A robot carriage is driven by a pinion on a rack. The gearbox stands on a steel plate that slides a few millimetres under the carriage to set the tooth play. Two of these parts, fixed on the sliding plate, each hold an adjusting screw that pushes against the edge of the carriage's window.

Heights are from the sliding plate's top face.
- Screw: M8 with a 13 mm hexagon head, 35 long, with a lock nut.
- The window's edge lies 96 from the gearbox's centre and is 20 high. The gearbox flange is 120 square.
- The screws stand 76 either side of the gearbox's centre.
- The teeth push back with up to 4 kN, shared by both screws.
- The part must stay below the carriage's top.
- Needed: 300 a year.

Each block takes about 2 kN through an M8 thread and has to survive being welded to a plate. Mild steel S235 suits both: a piece sawn from flat bar, 20 wide, 18 high and 16 long in the direction of the screw. The thread runs right through. It is cut after welding, so that heat and spatter can't spoil it.

The screw's axis lies 9 mm up, in the middle of the height. The head's corners then clear the sliding plate by 1.5 mm, and the block ends 2 mm under the carriage's top. Being 20 wide, it begins 66 from the gearbox's centre, 6 mm clear of the flange's side.

A length of 16 mm is twice the screw's diameter, so the thread is not the weak point. Welded joint and block are blackened.

CAD program (CadQuery, mm):

```python
"""Jack block. Z runs along the screw toward its head, and Y up; the sliding plate's top face lies at y = -9."""

import cadquery as cq

JACK_BLOCK = (20, 18, 16)
JACK_THREAD = 8

w, h, t = JACK_BLOCK

result = (
    cq.Workplane("XY")
    .box(w, h, t, centered=(True, True, False))
    .faces(">Z")
    .workplane()
    .hole(JACK_THREAD)
)
```
